Under the bed of a foam cutter, an energy chain lies in a long tray beside a rail. Three stays hang the tray from that rail. Heights are from the slot in the rail's side face, which takes M5 slot nuts.

- The tray's underside is 150 mm below the slot. The tray is 40 mm wide, and its middle is 121 mm out from the rail's face.
- An M3 countersunk screw comes down through the tray's middle at each stay.
- Two of the stays also hold a cable clip against the upright part, by an M4 screw 62 mm below the slot.
- The floor is 165 mm below the slot. Deck supports begin 30 mm above it.
- The rail's lower edge is 20 mm below the slot.
- Tray, chain and cable weigh about 1.4 kg in all. Allow for a 100 N knock downward on the tray at one stay.

Quantity: 360 a year.

Only 15 mm lies between tray and floor, so the stay must be thin where it reaches under. A strip of S235, 25 x 4 mm, cut by laser and bent once, leaves 11 mm.

The knock sets the thickness. The weakest section is at the clip's M4 thread, where 21 mm of the width is left. There 100 N at 121 mm gives 12,100 / 56 = 216 MPa, below the steel's 235 MPa. The stay also sags. Its upright is free for 132 mm below the rail's edge, and tilts by 12,100 x 132 / (206,000 x 133) = 0.058 rad. That lowers the foot's end by 8 mm, and the foot's own bending adds 3 mm, so at the full knock the end just touches the floor. A 3 mm strip would sag 2.4 times as far: it would meet the floor, then 12 mm away, at about 46 N and 177 MPa. It would spring back too, but the tray would be down at less than half the knock.

The upright leg is 169 mm long overall and starts 15 mm above the slot, where a 5.5 mm hole takes the screw to the slot nut. The foot reaches 141 mm, to the tray's far edge. The bend's inner radius is 4 mm, equal to the thickness.

The M4 and M3 threads are tapped straight into the 4 mm strip, so no nut hangs below the foot. All three stays have the clip's thread, which keeps them one part.

CAD program (FreeCAD, mm):

```python
"""Tray stay. It hangs from the inner rail's slot, and reaches under the tray.

The origin is on the rail's face at the strip's top end, 15 mm above the slot; x points down, z out from the rail.
"""

import math

import FreeCAD as App
import Part
from FreeCAD import Vector

X = Vector(1, 0, 0)
Z = Vector(0, 0, 1)
CELL = 40
CORE = 20
DECK_Z = 225
INNER_X = 415
UNDER_Z = DECK_Z - 2 * CELL
BOX_GAP = 22
GLAND_W = 76
CHAIN_X = -556
TRAY_W = 40
TRAY_Z = 15
STAY_W, STAY_T, STAY_R, STAY_X, STAY_TOP = 25, 4, 4, -INNER_X - CORE, 180
STAY_DROP, STAY_REACH = STAY_TOP - TRAY_Z + STAY_T, STAY_X - CHAIN_X + TRAY_W / 2
TRUNK_Z = UNDER_Z + BOX_GAP - GLAND_W
P_CLIP_REACH = 12
CLEAR = {3: 3.4, 4: 4.5, 5: 5.5, 6: 6.6, 8: 9}


def drill(piece, holes):
    """Cuts the holes in the piece that is being built."""
    return piece.cut([Part.makeCylinder(d / 2, depth, at, along) for at, along, d, depth in holes])


def flange_section(root, r, t, reach):
    """A leg that is bent up from a sheet of thickness t; the bend begins at root, and the leg ends reach over the sheet's underside."""
    def bend(radius):
        s = radius * math.sqrt(0.5)
        return Part.Arc(
            Vector(root, 0, r + t - radius),
            Vector(root + s, 0, r + t - s),
            Vector(root + radius, 0, r + t),
        ).toShape()

    outer_end = Vector(root + r + t, 0, r + t)
    outer_tip = Vector(root + r + t, 0, reach)
    inner_tip = Vector(root + r, 0, reach)
    inner_end = Vector(root + r, 0, r + t)
    return Part.Face(Part.Wire([
        bend(r + t),
        Part.makeLine(outer_end, outer_tip),
        Part.makeLine(outer_tip, inner_tip),
        Part.makeLine(inner_tip, inner_end),
        bend(r),
        Part.makeLine(Vector(root, 0, t), Vector(root, 0, 0)),
    ]))


STAY_ROOT = STAY_DROP - STAY_R - STAY_T
# at, along, diameter, depth
STAY_HOLES = [
    (Vector(STAY_TOP - UNDER_Z - CORE, 0, 0), Z, CLEAR[5], STAY_T),
    (Vector(STAY_TOP - TRUNK_Z - P_CLIP_REACH, 0, 0), Z, 4, STAY_T),
    (Vector(STAY_DROP, 0, STAY_X - CHAIN_X), -X, 3, STAY_T),
]

piece = Part.makeBox(STAY_ROOT, STAY_W, STAY_T, Vector(0, -STAY_W / 2, 0))
flange = flange_section(STAY_ROOT, STAY_R, STAY_T, STAY_REACH).extrude(Vector(0, STAY_W, 0))
flange.translate(Vector(0, -STAY_W / 2, 0))
piece = piece.fuse(flange).removeSplitter()
piece = drill(piece, STAY_HOLES)

result = piece
Part.show(result)
```
